- Front door of a robot's control box, 450 x 300 mm outside. Datum: middle of the door's front, seen from outside.
- The case ends in a flat rim 18 mm wide and 1.5 mm thick, with a foam seal on its front, 6 mm thick and squeezed to 4.
- Right side: two hinges, one M3 screw each at y −90 and 110, 9.5 mm behind the front.
- Left: a quarter-turn lock with a 19 mm barrel at x −180, y −5. Its 40 mm cam turns 21.5 mm behind the door's front and draws on the rim's back.
- Two hanging pegs, M4 from inside, at x ±92, y 64.
- Top edge: an M4 earth stud at x 165, 10 mm behind the front.
- IP54 against coolant mist.
- One per box, 200 a year.

The lock settles the depth. Its cam works 21.5 mm behind the front, and between door edge and cam lie 4 mm of squeezed seal and 1.5 mm of rim, so the door's edge must stand 16 mm deep.

I fold it as a shallow tray from 1.5 mm DC01. The four walls stiffen the panel, and their narrow edges press into the foam all round, which seals with less force than a flat face would need. Corners are welded shut so that the sealing line has no gap, and the tray is powder-coated. A spot 10 mm across round the earth stud's hole, on the inside of the top wall, is masked and stays bare, because the coat would insulate the earth lug and its toothed washer.

The lock sits 45 mm in from the edge. Its 40 mm cam then passes the rim's inner edge by 13 mm and stays clear of the case wall. The barrel's hole is 19.3 mm. Hinge screws go into clinch nuts in 4.2 mm holes, because the sheet is too thin to tap. Pegs and earth stud use 4.5 mm clearance holes.

CAD program (CadQuery, mm):

```python
"""Control box door.
The origin is the middle of its front, y is up and z runs into the box. So x runs to the left seen from outside, against the brief's: the lock is at x = +180 here."""

import cadquery as cq

SHEET_T, DOOR_DEEP, DOOR_GAP = 1.5, 16, 4
CLINCH_HOLE = 4.2
RELIEF, CORNER_GAP = 2.5 * SHEET_T, SHEET_T + 0.2
HINGE_SCREW = 8.5
LOCK_IN = 45
LOCK_D = 19
BOX_W, BOX_H, LOCK_Y = 450, 300, -5
HINGES = (-BOX_H / 3, BOX_H / 3)
PEGS = [(-92, 64), (92, 64)]
DOOR_EARTH_IN = 60
DOOR_EARTH_Z = 10
M4_CLEAR = 4.5


def folded(plane, across, deep, thickness, radius):
    """The section of a strip bent square into a base and two walls."""
    half, outer = across / 2, radius + thickness
    return (
        cq.Workplane(plane)
        .moveTo(-half, deep)
        .lineTo(-half, outer)
        .tangentArcPoint((outer, -outer))
        .lineTo(half - outer, 0)
        .tangentArcPoint((outer, outer))
        .lineTo(half, deep)
        .lineTo(half - thickness, deep)
        .lineTo(half - thickness, outer)
        .tangentArcPoint((-radius, -radius))
        .lineTo(-half + outer, thickness)
        .tangentArcPoint((-radius, radius))
        .lineTo(-half + thickness, deep)
        .close()
    )


def tray(w, h, deep):
    """A base with four folded walls; corner seams and reliefs are welded shut, the beads not drawn, simplified"""
    pan = cq.Workplane("XY")
    for across, along, plane in ((w, h, "XZ"), (h, w, "YZ")):
        strip = folded(plane, across, deep, SHEET_T, SHEET_T).extrude(along / 2 - RELIEF, both=True)
        # the walls meet at the corners
        walls = (
            cq.Workplane(plane)
            .center(0, (deep + RELIEF) / 2)
            .rarray(across - SHEET_T, 1, 2, 1)
            .rect(SHEET_T, deep - RELIEF)
            .extrude(along / 2 - CORNER_GAP, both=True)
        )
        pan = pan.union(strip).union(walls)
    return pan


lock_hole = cq.Workplane("XY").center(BOX_W / 2 - LOCK_IN, LOCK_Y).circle((LOCK_D + 0.3) / 2).extrude(SHEET_T)
peg_holes = cq.Workplane("XY").pushPoints(PEGS).circle(M4_CLEAR / 2).extrude(SHEET_T)
hinge_holes = (
    cq.Workplane("YZ", origin=(-BOX_W / 2, 0, 0))
    .pushPoints([(y + 10, DOOR_DEEP + DOOR_GAP / 2 - HINGE_SCREW) for y in HINGES])
    .circle(CLINCH_HOLE / 2)
    .extrude(SHEET_T)
)
earth_hole = (
    cq.Workplane("XZ", origin=(0, BOX_H / 2, 0))
    .center(-(BOX_W / 2 - DOOR_EARTH_IN), DOOR_EARTH_Z)
    .circle(M4_CLEAR / 2)
    .extrude(SHEET_T)
)

result = tray(BOX_W, BOX_H, DOOR_DEEP).cut(lock_hole).cut(peg_holes).cut(hinge_holes).cut(earth_hole)
```
